The fingers of a small gripper are moved by greased racks in open pockets. Something has to cover those pockets: grease in, dust out. 1,500 a year.

Datum: the centre of the flat bed that the pockets open into, x along the fingers' travel.
- The bed is 60 mm long and lies in a channel 24 mm wide. It has M2.5 threads at (±26, ±9.5).
- A guide rail 58 × 5 mm stands up through the middle, along x.
- Each finger reaches down to its rack with a lug. One lug sweeps x = −22 to −0.5, y = −11 to −6. The other sweeps the same area turned 180° about the centre.
- Carriages 12 mm wide slide along the rail, 1.2 mm above the bed.

It carries no load, but nothing may touch the moving parts.

Only 1.2 mm separates the bed from the carriages, so the cover is a flat sheet, 0.8 mm thick, which leaves 0.4 mm. I use 304 stainless: it needs no coating that would eat into that gap. It is laser-cut and tumbled, and needs nothing more.

The sheet is 60 × 23.4 mm, 0.3 mm clear of each channel wall. A slot of 58.4 × 5.6 mm lets the rail through. Two notches, open at opposite edges, follow the lugs' sweep with 0.3 mm to spare, so the openings are no larger than the travel needs. They are still openings: a lug fills only 12 mm of its 22.1 mm notch, and about 10 × 6 mm of pocket stays open beside it. The plate holds back grease and dirt everywhere else, but it doesn't keep all dust out, so the pockets must be wiped out and greased afresh at service.

The rail slot nearly divides the plate, leaving a bridge of 0.8 mm at each end. That is weak in the hand but harmless in place, because each half has two screws of its own. Their button heads at y = ±9.5 stay outside the carriages' path.

The part in CadQuery (millimetres):

```python
"""Keeper plate. Covers the greased rack pockets, except where the fingers' lugs pass."""

import cadquery as cq

CLEARANCE = {2: 2.4, 2.5: 2.9, 3: 3.4, 4: 4.5, 5: 5.5, 8: 9}


def pair(x, y):
    return [(x, -y), (x, y)]


def oblong(x0, x1, y0, y1, r, inset=0):
    """A rounded rectangle, as thick as the keeper."""
    return (
        cq.Workplane("XY", origin=((x0 + x1) / 2, (y0 + y1) / 2, 0))
        .rect(x1 - x0 - 2 * inset, y1 - y0 - 2 * inset)
        .extrude(KEEPER_T)
        .edges("|Z")
        .fillet(r - inset)
    )


def centred(x, y, r):
    return oblong(-x / 2, x / 2, -y / 2, y / 2, r)


GRIP_Y = 28
GRIP_CORNER = 2
SKIRT_T = 2
BED_X = 60
KEEPER_T = 0.8
RACK_PLAY = 0.3
STROKE = (-2, 7.5)
RAIL_L = 58
RAIL_W = 5
CARRIAGE_W = 12
FINGER_X = -14
FINGER_FOOT = 12
LUG_W = 5
LUG_Y = -(CARRIAGE_W + LUG_W) / 2
KEEPER_SCREWS = pair(-26, 9.5) + pair(26, 9.5)
SIDES = (0, 180)
FINGER_ENDS = (FINGER_X - FINGER_FOOT / 2, FINGER_X + FINGER_FOOT / 2)

keeper = centred(BED_X, GRIP_Y - 2 * (SKIRT_T + RACK_PLAY), GRIP_CORNER)
keeper = keeper.cut(centred(RAIL_L + 0.4, RAIL_W + 0.6, 0.3))

lug_slot = oblong(FINGER_ENDS[0] + STROKE[0], FINGER_ENDS[1] + STROKE[1], -GRIP_Y / 2, LUG_Y + LUG_W / 2, 1, -0.3)
for side in SIDES:
    keeper = keeper.cut(lug_slot.rotate((0, 0, 0), (0, 0, 1), side))

screw_holes = cq.Workplane("XY").pushPoints(KEEPER_SCREWS).circle(CLEARANCE[2.5] / 2).extrude(KEEPER_T)
keeper = keeper.cut(screw_holes)

result = keeper
```
